Inside a wheel motor, a magnetic encoder chip on a small board must sit 0.5 mm, give or take 0.1, from a rotating magnetic ring. The lengths of the parts between them add up differently in each motor, so 0.1 to 1.2 mm has to be made up behind the board, 0.6 as a rule. The board is an arc of 150 degrees with an outer radius of 39.5 mm. It is held by two M3 screws at radius 35.5, 60 degrees to each side of the arc's middle. Behind it is the flat end of an aluminium cup, a ring from radius 31.5 to 40; the board's plug hangs inside that ring. The ring's magnetic tracks run at radii 23 and 30. Each motor takes one piece, 200 a year.

Only the thickness has to vary, so this is a flat spacer picked by gauge after the other parts are measured. Rolled stainless shim stock comes in close thicknesses, and annealed 304 is practically non-magnetic, so it leaves the nearby tracks alone. A laser cuts every thickness from the same outline, with no die. Tumbling removes the burr, which would otherwise lift the board and narrow the gap.

The piece follows the board's 150 degree arc but starts at radius 31.5, where the cup's metal starts, so the plug stays free. That makes a band 8 mm wide. The two 3.2 mm holes lie in its middle with 2.4 mm of metal on either side, and the screws clamp board, shim and cup together.

CAD program (CadQuery, mm):

```python
"""Sensor shim. Lies under the sensor board, and is cut from 0.1 to 1.2 thick. Before the motor is closed, a depth gauge finds how far the chip would stand
from the magnetic ring with no shim under the board; that distance less the gap of 0.5 is the thickness to pick."""

import math
import cadquery as cq

CUP_BORE = 63
SENSOR_SHIM = 0.6
HALL_R, HALL_SPAN, HALL_SCREW_R, HALL_SCREW_ANGLE = (16, 39.5), 75, 35.5, 60
SIDES = (-1, 1)

HALL_SCREWS = [(s * HALL_SCREW_R * math.sin(math.radians(HALL_SCREW_ANGLE)), -HALL_SCREW_R * math.cos(math.radians(HALL_SCREW_ANGLE))) for s in SIDES]

inner = CUP_BORE / 2
outer = HALL_R[1]
t = SENSOR_SHIM
end_x, end_y = math.sin(math.radians(HALL_SPAN)), -math.cos(math.radians(HALL_SPAN))

arc = (
    cq.Workplane("XY")
    .moveTo(-inner * end_x, inner * end_y)
    .threePointArc((0, -inner), (inner * end_x, inner * end_y))
    .lineTo(outer * end_x, outer * end_y)
    .threePointArc((0, -outer), (-outer * end_x, outer * end_y))
    .close()
    .extrude(t)
    .faces(">Z")
    .workplane(origin=(0, 0, t))
    .pushPoints(HALL_SCREWS)
    .hole(3.2)
)

result = arc
```
